Two lead batteries, each 165 × 197 × 170 mm high and 15.5 kg, should hang as low as possible in the middle of a mobile robot. One carrier per robot, three a year.

Datum: the robot's centre, z = 0 on top of two rails that run along x. The rails are 30 mm wide, centred at y = ±170, with a slot for M6 on top.

- The batteries stand side by side along x.
- Nothing may hang lower than z = −75.
- A bearing block stands on each rail at x = 0, its foot 140 mm along x and 38 mm across. The carrier should locate both blocks within about 1 mm, since they align the wheel axles.
- Four 16 mm posts stand on the carrier at x = ±110, y = ±128, screwed with M6 from below. They hold a panel that presses the batteries down.

The robot brakes at 0.24 g and crosses door sills. Battery acid may drip.

A hat section does it in one piece: a well between the rails and a brim resting on each. The well is 200 × 334 mm inside, which leaves 1.5 mm round the pair, and 60 mm deep. A lip at each end, 28 mm high, stops the batteries sliding when the robot brakes.

Each brim carries 152 N over a 52 mm overhang, 8 N m. The notches leave 187 mm of its length on the rail, so 3 mm steel sees about 28 MPa, and a 3 g bump stays near 85.

Those notches are 141 mm long for the 140 mm bearing feet, and their edge lies 0.5 mm from the feet's inner sides. The blocks drop in already located.

The brim has 6.6 mm holes for the posts and for four screws into the rails.

S235 is laser-cut as one blank and bent at a 3 mm inside radius. The cut edges are chamfered, and a powder coat keeps off acid.

CAD program (build123d, mm):

```python
"""Battery tray. Here z = 0 is the well's underside; the top of the rails, the brief's datum, is at z = 60."""

from build123d import *

GRID = 30
CLEAR = {3: 3.4, 4: 4.5, 5: 5.5, 6: 6.6, 8: 9}  # clearance holes
WHEEL_D = 300
AXLE_Z = WHEEL_D / 2
BLOCK_H = 36.5  # UCP205 pillow block
RAIL_TOP = AXLE_Z - BLOCK_H
RAIL_LOW = RAIL_TOP - 2 * GRID
INNER_RAIL_Y = 170
BLOCK_L = 140
BLOCK_W = 38
WELL_W, WELL_L, WELL_T, WELL_R, WELL_LIP, WELL_LIP_W, BRIM_Y = 200, 334, 3, 3, 28, 180, 183
NOTCH_PLAY, BRIM_SCREW_X = 0.5, 140
BRIM_NOTCH = (BLOCK_L + 2 * NOTCH_PLAY, INNER_RAIL_Y - BLOCK_W / 2 - NOTCH_PLAY)  # it locates the inner pillow blocks, and so both axles
PILLAR_GRID = (220, 256)


def grid(size, at=(0, 0)):
    """The four corners of a hole pattern."""
    return [(at[0] + i * size[0] / 2, at[1] + j * size[1] / 2) for i in (-1, 1) for j in (-1, 1)]


def angle_section(up, out, thickness, radius):
    """An L of sheet in YZ: the upright's outer face on y = 0, the foot's underside on z = 0, running to +y."""
    with BuildSketch(Plane.YZ) as section:
        Polygon((0, 0), (out, 0), (out, thickness), (thickness, thickness), (thickness, up), (0, up), align=None)
        corner = lambda v: section.vertices().sort_by_distance((v, v, 0))[0]
        fillet(corner(thickness), radius)
        fillet(corner(0), radius + thickness)
    return section.sketch


WELL_DEEP = RAIL_TOP - RAIL_LOW

inner, outer = WELL_W / 2, WELL_W / 2 + WELL_T
half = [(0, 0), (outer, 0), (outer, WELL_DEEP), (BRIM_Y, WELL_DEEP), (BRIM_Y, WELL_DEEP + WELL_T), (inner, WELL_DEEP + WELL_T), (inner, WELL_T), (0, WELL_T)]
with BuildPart() as tray:
    with BuildSketch(Plane.YZ) as hat:
        Polygon(*half, align=None)
        for k, radius in ((1, WELL_R + WELL_T), (2, WELL_R), (5, WELL_R + WELL_T), (6, WELL_R)):
            fillet(hat.vertices().sort_by_distance((*half[k], 0))[0], radius)
        mirror(about=Plane.YZ)
    extrude(amount=WELL_L / 2 - WELL_R, both=True)
    for turn in (90, -90):  # a lip at each end
        lip = Rot(0, 0, turn) * Pos(0, -WELL_L / 2 - WELL_T, 0) * angle_section(WELL_LIP, 2 * (WELL_R + WELL_T), WELL_T, WELL_R)
        extrude(lip, amount=WELL_LIP_W / 2, both=True)
    with Locations((0, BRIM_Y, WELL_DEEP), (0, -BRIM_Y, WELL_DEEP)):  # notches for the inner pillow blocks
        Box(BRIM_NOTCH[0], 2 * (BRIM_Y - BRIM_NOTCH[1]), 4 * WELL_T, mode=Mode.SUBTRACT)
    with Locations(*grid((2 * BRIM_SCREW_X, 2 * INNER_RAIL_Y)), *grid(PILLAR_GRID)):
        Hole(CLEAR[6] / 2)

result = tray.part
```
